Two of these stop a robot's arm at the ends of its shoulder swing, 400 a year in all. Each screws into an M12 thread, 21 mm deep, in a cast iron base with a flat 19 mm pad round it. It carries a urethane sleeve, 18 mm outside, 12.1 inside and 16 long. Measured from the pad, the arm's straight flank begins at 11 mm and runs up past the post. In a runaway the arm strikes sideways with a force estimated at 11 kN. Users must be able to take the post out from above with a hexagon key, and it stands in the open, in a dry room.

The blow bends the pin, so strength decides the material: toughened 42CrMo4, turned in one piece and zinc-plated.

A 7 mm collar lifts the sleeve so that it covers 7 to 23 mm above the pad. The arm then bears on it from 11 to 23 mm, centred 10 mm above the pin's root. On the 12 mm pin, 11,000 × 10 / (π × 12³/32) = 650 MPa, against about 750 MPa at yield for bar of this thickness. The 18 mm collar rests on the pad and resists tilting. Prying over its edge pulls the stud with 11 kN × 17/9 = 21 kN, or 300 MPa in the 9.4 mm neck.

That neck, 3 mm long, gives the thread a run-out, so the collar seats flat. The stud is 18 mm long and stays clear of the hole's bottom. A 6 mm hexagon is broached 6 mm deep into the top, over a pilot hole, 8 mm deep, that takes the chips. It ends above the pin's root, which stays solid.

CAD program (build123d, mm):

```python
"""Stop post."""

from types import SimpleNamespace as Sizes
from build123d import *

LEAD_IN = 0.5
SHOULDER_STOP = Sizes(sleeve=18, l=16, pin=12)
POST_COLLAR, POST_M, POST_STUD, POST_RELIEF, POST_NECK = 7, 12, 18, 3, 9.4
KEY_AF, KEY_DEPTH, KEY_PILOT, KEY_PILOT_DEPTH = 6, 6, 6.1, 8


def section(points):
    """A half section (r, z), to revolve about z."""
    return Face(Wire.make_polygon([(r, 0, z) for r, z in points]))


POST_H = POST_COLLAR + SHOULDER_STOP.l


def post_outside():
    """From the top down to the collar's seat at z = 0, and on down the stud."""
    pin, collar, stud, neck = SHOULDER_STOP.pin / 2, SHOULDER_STOP.sleeve / 2, POST_M / 2, POST_NECK / 2
    return [(pin - LEAD_IN, POST_H), (pin, POST_H - LEAD_IN), (pin, POST_COLLAR), (collar, POST_COLLAR), (collar, 0), (neck, 0), (neck, -POST_RELIEF), (stud, -POST_RELIEF),
            (stud, 1 - POST_STUD), (stud - 1, -POST_STUD)]


def key_socket(top):
    """The pilot hole and the hexagon that a key screws a stop in by."""
    with BuildPart() as socket:
        revolve(section([(0, top - KEY_PILOT_DEPTH - 0.3 * KEY_PILOT), (KEY_PILOT / 2, top - KEY_PILOT_DEPTH), (KEY_PILOT / 2, top), (0, top)]), Axis.Z)
        extrude(hexagon(KEY_AF, top), amount=-KEY_DEPTH)
    return socket.part


def hexagon(across, z=0):
    with BuildSketch(Plane.XY.offset(z)) as flats:
        RegularPolygon(across / 2, 6, major_radius=False)
    return flats.sketch


with BuildPart() as post:
    revolve(section([(0, POST_H), *post_outside(), (0, -POST_STUD)]), Axis.Z)
    add(key_socket(POST_H), mode=Mode.SUBTRACT)

result = post.part
```
